Please design the front end of an adjusting slide. It pushes a carriage with 20 N over 10 mm of travel, in vacuum, without lubricant.

Take the slide's end face on its axis as datum. The slide is aluminium, 18 mm wide and 16 mm high, with the two upper edges bevelled by 3 mm. In its end it has a 6 mm reamed hole, 5 mm deep, on the axis, with a 2 mm vent from the slide's underside into its last 2 mm, and two M3 threads 7 mm from the axis, opposite each other, 52 degrees round from upright. The screws there are bored through, so that their threads keep no air, and have heads 5.5 mm across. The carriage is met on the axis, 35 mm ahead of the end face. It must be possible to change a worn nose without touching the slide. We make 40 units a year.

The contact is dry and rubs a little each time the index is set, so the nose is stainless 303 rather than the slide's aluminium. It is all round, so it is turned from bar: the pin first, then the spigot with the pin held in a collet, which keeps the two in line.

A spigot of 5.96 mm, 4 mm long, centres it in the 6 mm hole and stops 1 mm short of the bottom. A disc 5 mm thick bears on the slide's end and takes both screws through 3.2 mm holes.

The pin is 8 mm across and 30 mm long, so its tip stands 35 mm ahead. The screw heads reach in to 4.25 mm from the axis and clear the pin's 4 mm radius by 0.25 mm. They reach out to 9.75 mm, which is why the disc is 20 mm across. The push itself is slight: 20 N on the tip's flat 32 mm² is 0.6 MPa.

CAD program (CadQuery, mm):

```python
"""Slide nose."""

import cadquery as cq

LEAD_IN = 0.4

DISC_D, DISC_T, PUSH_D, PUSH_L, NOSE_SCREW_R, NOSE_SCREW_CLOCK = 20, 5, 8, 30, 7, 52
NOSE_SPIGOT_D, NOSE_SPIGOT_L = 6, 4

disc = (
    cq.Workplane("XY")
    .circle(DISC_D / 2)
    .extrude(DISC_T)
    .edges("%CIRCLE")
    .chamfer(0.3)
    .faces(">Z")
    .workplane(origin=(0, 0, DISC_T))
    .polarArray(NOSE_SCREW_R, NOSE_SCREW_CLOCK, 360, 2)
    .hole(3.2)
)

push = (
    cq.Workplane("XY", origin=(0, 0, DISC_T))
    .circle(PUSH_D / 2)
    .extrude(PUSH_L)
    .faces(">Z")
    .edges()
    .chamfer(0.8)
)

spigot = (
    cq.Workplane("XY")
    .circle(NOSE_SPIGOT_D / 2 - 0.02)
    .extrude(-NOSE_SPIGOT_L)
    .faces("<Z")
    .edges()
    .chamfer(LEAD_IN)
)

result = disc.union(push).union(spigot)
```
